Background: a push-button on the back of a prosthetic hand changes its grip mode. The button passes a finger's press through the cover to a switch on the circuit board.

Heights are from the board's surface.
- Switch: body 6 × 6 mm and 2.0 mm high; plunger 3.5 mm across, top at 2.5 mm, travel 0.25 mm.
- Cover: a round hole of 10.4 mm in line with the plunger. A guide collar round the hole, 14 mm outside, ends at 4.3 mm. The cover's outer face is at 9.3 mm.
- The cover is printed and may sit a little low; it must never hold the switch down.
- The button can't fall out once the cover is on, and needs no fastening of its own.
- It shouldn't stand proud, so that it isn't pressed by accident.
- Indoor use, pressed by fingertips; 200 a year.

What matters is the chain of heights between plunger and cover. The button is a small round piece printed in PA12 powder, which needs no tool for 200 a year.

Its 3 mm foot starts at 2.5 mm, right on the plunger. Above it, a flange 12.4 mm across lies under the guide collar and overlaps the 10.4 mm hole by 1 mm all round, so the button is captive as soon as the cover is on.

The flange's top is at 4.0 mm and the collar's end at 4.3 mm. Those 0.3 mm are the allowance for a cover that comes out short. The flange's underside at 3.0 mm clears the switch body by 1 mm, four times the travel.

The 10 mm head has 0.2 mm of play on each side in the hole. It ends at 9.0 mm, 5.0 mm above the flange, and its edge is rounded by 0.8 mm for the fingertip.

A head that ends at 9.3 mm is flush only with a cover of full height. Over a cover that sits 0.3 mm low it stands 0.3 mm proud, and a table top that touches it can push the plunger through its whole 0.25 mm of travel. At 9.0 mm the head lies 0.3 mm deep in a cover of full height, and is never more than flush, even when the flange rests against the collar.

The model, in build123d:

```python
"""Mode button. Lies captive between its switch and the back cover"""

from build123d import *

CHASSIS_Y = (2, 5.5, 8.5)  # seat ribs, web, palm face
POST_L = 18
BOARD_T = 1.2
BOARD_Y = CHASSIS_Y[1] - POST_L
MODE_D = 10
MODE_SWITCH = (6, 2.5)
MODE_PLAY = 0.3  # keeps a cover that is printed short from pressing the switch
MODE_FLANGE = BOARD_Y - BOARD_T - MODE_SWITCH[1] - 1.8

foot = MODE_SWITCH[1]
flange = BOARD_Y - BOARD_T - MODE_FLANGE - MODE_PLAY
with BuildPart() as button:
    with BuildSketch(Plane.XZ):
        Polygon((0, foot), (1.5, foot), (1.5, flange - 1), (MODE_D / 2 + 1.2, flange - 1), (MODE_D / 2 + 1.2, flange), (MODE_D / 2, flange),
                (MODE_D / 2, flange + 5), (0, flange + 5), align=None)  # flush with a cover that sits MODE_PLAY low
    revolve()
    fillet(button.edges().sort_by(Axis.Z)[-1], 0.8)

result = button.part
```
